The front spindle bearing of a heavy rotary table needs a seat in a welded housing wall. Positions are in mm behind the wall's front face.

- Wall: 40 thick, with a 420 hole to weld into. A 5 mm grease way comes down inside it at 18.
- Bearing: tapered roller 32944, 220 × 300 × 51, from 25 to 76. Its outer ring, 39 wide, is pushed rearward.
- Shaft seal 320 × 360 × 20, on a track from 24 in front of the wall face to 12 behind it; grease inside, coolant outside.
- A turning flange passes 24 in front of the wall.
- A thin grease-retaining ring, 336 outside, is screwed on behind the bearing with four M6 on a 312 circle, first at 45 degrees.
- Radial load about 40 kN, cutting included.
- The seat must be true after the wall is welded.

We need 12 a year.

Welding will pull any finished bore out of round, so the boss goes in with stock on its seats and is bored in the finished weldment. It is turned from a rolled S355 ring, which welds well.

It is 420 mm outside and 105 mm long. That leaves 60 mm of steel round the bearing, and the load presses on the seat with only 40,000 / (300 × 39) = 3.4 MPa. The front stands 10 mm proud of the wall to house the seal, still 14 mm short of the turning flange.

From the front the bores step down: 360 for the seal, 340 for a grease room, 299.94 for the outer ring, then 278. The last step is an 11 mm shoulder that takes the rearward thrust. The seat is 0.06 mm under size, so the ring cannot creep. An 8 mm cross hole meets the grease way and opens into the room between seal and bearing. The M6 threads stop short of the shoulder's face.

CAD program (build123d, mm):

```python
"""Front boss. z = 0 is its front face, 10 in front of the wall's; z points forward, out of the housing, and y up."""

from math import cos, radians, sin
from build123d import *

FRONT_GREASE_X = -18
GREASE_FEED_D = 8
HEAD_D = 320
FRONT_BEARING = (220, 300, 51, 39)  # ISO 355 32944: bore, outside, width, cup width
FRONT_CONE_X = -25
BOSS_D, BOSS_L, BOSS_FACE = 420, 105, 10
FRONT_SEAL = (HEAD_D, 360, 20)
RETAINER_BOLTS = (312, 4, 45)
TIGHT = 0.015
MOUTH = 2
G18, G14, G38, G12, G34 = 9.73, 13.16, 16.66, 20.96, 26.44  # ISO 228
PITCH = {3: 0.5, 4: 0.7, 5: 0.8, 6: 1, 8: 1.25, 10: 1.5, 12: 1.75, 16: 2, 20: 2.5, 24: 3, 30: 3.5, G18: 0.907, G14: 1.337, G38: 1.337, G12: 1.814, G34: 1.814}
THREAD_L = {3: 7, 5: 11, 6: 13, 8: 17, 10: 20, 12: 24, 16: 28, 24: 38}  # usual depth of blind threads; from M12 on they take the shank of a DIN 580 eye
PX = (1, 0, 0)
PY = (0, 1, 0)
NY = (0, -1, 0)
UP = (0, 0, 1)
STANDING = (Align.CENTER, Align.CENTER, Align.MIN)
CUT = Mode.SUBTRACT


def place(origin, z_dir=UP, x_dir=None):
    return Location(Plane(origin=origin, x_dir=x_dir or (PY if abs(z_dir[0]) > 0.9 else PX), z_dir=z_dir))


def circle(d, count, first=0):
    return [(d / 2 * cos(radians(first + 360 * k / count)), d / 2 * sin(radians(first + 360 * k / count))) for k in range(count)]


def level(points, z):
    return [(a, b, z) for a, b in points]


def outline_on(plane, corners):
    """A polygon; a third number rounds that corner."""
    with BuildSketch(plane, mode=Mode.PRIVATE) as outline:
        Polygon(*[c[:2] for c in corners], align=None)
        for c in corners:
            if len(c) > 2:
                fillet(outline.vertices().sort_by_distance((*c[:2], 0))[0], c[2])
    return outline.sketch


def turned(*profile, mode=Mode.ADD):
    """Revolves (diameter, z) corners about z."""
    revolve(outline_on(Plane.XZ, [(d / 2, *rest) for d, *rest in profile]), Axis.Z, mode=mode)


def rod(points, along, d, length, mode=Mode.ADD):
    with Locations(*[place(p, along) for p in points]):
        Cylinder(d / 2, length, align=STANDING, mode=mode)


def drill(points, along, d, depth):
    rod(points, along, d, depth, CUT)


def tap(points, along, d, depth):
    """Blind threads, drilled two pitches deeper."""
    drill(points, along, d, depth)
    drill(points, along, round(d - PITCH[d], 1), depth + 2 * PITCH[d])


BOSS_CONE = FRONT_CONE_X - BOSS_FACE
BOSS_CUP = BOSS_CONE - FRONT_BEARING[2]
BOSS_ROOM, BOSS_SHOULDER, BOSS_GREASE_Z = HEAD_D + 20, FRONT_BEARING[1] - 22, FRONT_GREASE_X - BOSS_FACE
FRONT_CUP_SEAT = FRONT_BEARING[1] - 4 * TIGHT
BOSS_SECTION = [(BOSS_D, 0), (FRONT_SEAL[1] + 2 * MOUTH, 0), (FRONT_SEAL[1], -MOUTH), (FRONT_SEAL[1], -FRONT_SEAL[2]), (BOSS_ROOM, -FRONT_SEAL[2]), (BOSS_ROOM, BOSS_CONE),
                (FRONT_CUP_SEAT + 2 * MOUTH, BOSS_CONE), (FRONT_CUP_SEAT, BOSS_CONE - MOUTH), (FRONT_CUP_SEAT, BOSS_CUP), (BOSS_SHOULDER, BOSS_CUP), (BOSS_SHOULDER, -BOSS_L), (BOSS_D, -BOSS_L)]

with BuildPart() as piece:
    turned(*BOSS_SECTION)
    drill([(0, BOSS_D / 2, BOSS_GREASE_Z)], NY, GREASE_FEED_D, (BOSS_D - BOSS_ROOM) / 2 + 5)  # grease way to the front bearing
    tap(level(circle(*RETAINER_BOLTS), -BOSS_L), UP, 6, THREAD_L[6])

result = piece.part
```
